One of two side beams in a welded gripper frame, this part fits between end plates 748 apart and carries a 50 wide rail pad along its underside, whose M5 threads are tapped upward after welding and need run-out into the beam: from the beam's middle, thirteen at 60 pitch on the centre line and four at ±369.5, 18 either side of it. The outer face takes M5 screws at 117 and 183 from the middle, toward the left end as seen from outside, 14 and 44 below the top; the top takes an M4 screw at 350 toward the same end, 3 outward of the centre line. Two carriages each hang 520 N on it at 255 from the middle, outside a welded top plate 210 long; the whole tool has a tight weight limit, and 40 beams are needed a year.

Beyond the top plate's edge the beam is a cantilever: 520 N × 150 mm = 78 N m. Stock rectangular tube, 100 × 50 with a 4 mm wall, has a section modulus of 28,200 mm³, so the stress is under 3 MPa. Strength doesn't settle the wall. Four millimetres welds without trouble and gives an M5 thread five turns, so the outer screws need no inserts.

In 6061 the tube weighs 2.3 kg; the same section in steel would weigh 6.6. It is sawn to 748, then drilled. The seventeen holes in the lower wall let the pad's tap run through. Four more M5 holes go in the outer face and one M4 in the top. The end plates close the tube, so a 4 mm hole in the middle of the inner face lets hot air out during welding.

CAD program (FreeCAD, mm):

```python
"""Far tube."""

import FreeCAD as App
import Part
from FreeCAD import Vector

RAIL_L = 752
RAIL_PITCH = 60
RAIL_Y = 155
RAIL_HOLES = [RAIL_PITCH * k for k in range(-6, 7)]
FRAME_X = 382
TUBE_W, TUBE_H, TUBE_WALL, TUBE_R, TUBE_VENT = 50, 100, 4, 4, 4
END_T = 8
TUBE_L = 2 * (FRAME_X - END_T)
STOP_T = 13
STOP_SCREWS = 18
STOP_X = RAIL_L / 2 - STOP_T / 2
INLET_X = 150
INLET_HOLES = [(x, y) for x in (-33, 33) for y in (-14, -44)]
TALL_SADDLE_AT = (350, 158)


PAD_HOLES = [(x, 0) for x in RAIL_HOLES] + [(x, y) for x in (-STOP_X, STOP_X) for y in (-STOP_SCREWS, STOP_SCREWS)]
FAR_TUBE_TAPS = [(INLET_X - x, TUBE_W / 2, TUBE_H / 2 + y) for x, y in INLET_HOLES]
FAR_SADDLE_TAP = (TALL_SADDLE_AT[0], TALL_SADDLE_AT[1] - RAIL_Y, TUBE_H / 2)


def frame_tube():
    outer = Part.makeBox(TUBE_L, TUBE_W, TUBE_H, Vector(-TUBE_L / 2, -TUBE_W / 2, -TUBE_H / 2))
    outer = outer.makeFillet(TUBE_R, [e for e in outer.Edges if e.BoundBox.XLength > TUBE_L / 2])
    inner_w, inner_h = TUBE_W - 2 * TUBE_WALL, TUBE_H - 2 * TUBE_WALL
    inner = Part.makeBox(TUBE_L + 2, inner_w, inner_h, Vector(-TUBE_L / 2 - 1, -inner_w / 2, -inner_h / 2))
    holes = [
        Part.makeCylinder(5 / 2, TUBE_WALL + 1, Vector(x, y, -TUBE_H / 2), Vector(0, 0, 1))
        for x, y in PAD_HOLES
    ]  # the rail pad's threads run on through this wall
    return outer.cut(inner).cut(holes)


tube = frame_tube()

# vents the tube for welding
holes = [Part.makeCylinder(TUBE_VENT / 2, TUBE_WALL + 1, Vector(0, -TUBE_W / 2, 0), Vector(0, 1, 0))]
for mouth in FAR_TUBE_TAPS:
    holes.append(Part.makeCylinder(5 / 2, TUBE_WALL + 1, Vector(*mouth), Vector(0, -1, 0)))  # tapped M5
holes.append(Part.makeCylinder(4 / 2, TUBE_WALL + 1, Vector(*FAR_SADDLE_TAP), Vector(0, 0, -1)))  # tapped M4

result = tube.cut(holes)
Part.show(result)
```
